Goods of up to 15 kg stand on this part, the middle level of a robot's round cabinet. It lies in a plastic ring with an inner radius of 208 mm and a corner rounding of 1.25, held by four M3 screws from below at radius 202, at ±70 and ±150 degrees from the front. Posts of 12 mm, joined by M6 studs, bear on it from above and below at radius 198, at ±42 and ±107 degrees. A lock hangs underneath by two M3 threads at radii 178 and 198, at 240 degrees. A 3.5 mm cable passes at radius 192 in front. The door below has 3 mm of head room, which sag must not use up. The top must be smooth to wipe. One per robot, 1,000 a year.

Sag decides the thickness. The rear posts stand 379 mm apart, and the goods may all lie at the open edge between them. Taking half the plate as a beam, 150 N bends 4 mm of aluminium by 2.2 mm, inside the door's 3 mm. A 3 mm plate would bend by about 5 mm and jam the door. Stress is only about 26 MPa.

So it is a flat disc of 5052 sheet, laser cut and powder coated. Its radius of 206.75 mm keeps it clear of the rounding in the ring's corner.

The posts clamp it through four 6.6 mm holes, so the load goes straight into them and not into the plastic. The ring's screws run in M3 threads in the plate, which saves nuts. The lock's screws come from above and are countersunk, to keep the top smooth. A 12 mm hole takes a sealing grommet for the cable.

The model, in CadQuery:

```python
"""Shelf plate."""

import math
import cadquery as cq

CHIMNEY_AT = (0, -192)
GROOVE, RING_INNER_R = (210.5, 215), 208  # the doors' track
LEDGE_ROUND = (GROOVE[0] - RING_INNER_R) / 2  # between a ring's ledge and its inner lips
PLATE_T = 4
PLATE_R = RING_INNER_R - LEDGE_ROUND
EDGE_ANGLE = 107
COLUMN_R = 198
COLUMN_ANGLES = (-EDGE_ANGLE, -42, 42, EDGE_ANGLE)
LOCK_R = 188
LOCK_ANGLE = 240
LOCK_HOLES = 20
CAP_SCREW_R, CAP_SCREW_ANGLES = 202, (-150, -70, 70, 150)
GROMMET_HOLE = 12
CLEAR = {3: 3.4, 4: 4.5, 5: 5.5, 6: 6.6}  # ISO 273
SUNK = 2.24  # head of ISO 10642, in diameters


def sin(angle):
    return math.sin(math.radians(angle))


def cos(angle):
    return math.cos(math.radians(angle))


def polar(r, angle):
    return (r * sin(angle), -r * cos(angle))


COLUMNS = [polar(COLUMN_R, a) for a in COLUMN_ANGLES]
RING_SCREWS = [polar(CAP_SCREW_R, a) for a in CAP_SCREW_ANGLES]
LOCK_SCREWS = [polar(LOCK_R + side * LOCK_HOLES / 2, LOCK_ANGLE) for side in (-1, 1)]

screw = 3

plate = (
    cq.Workplane("XY")
    .circle(PLATE_R)
    .extrude(PLATE_T)
    .faces(">Z")
    .workplane(origin=(0, 0, 0))
    .pushPoints(COLUMNS)
    .hole(CLEAR[6])
    .pushPoints(RING_SCREWS)
    .hole(screw)
    .pushPoints([CHIMNEY_AT])
    .hole(GROMMET_HOLE)
    .pushPoints(LOCK_SCREWS)
    .cskHole(CLEAR[screw], screw * SUNK, 90)
)

result = plate
```
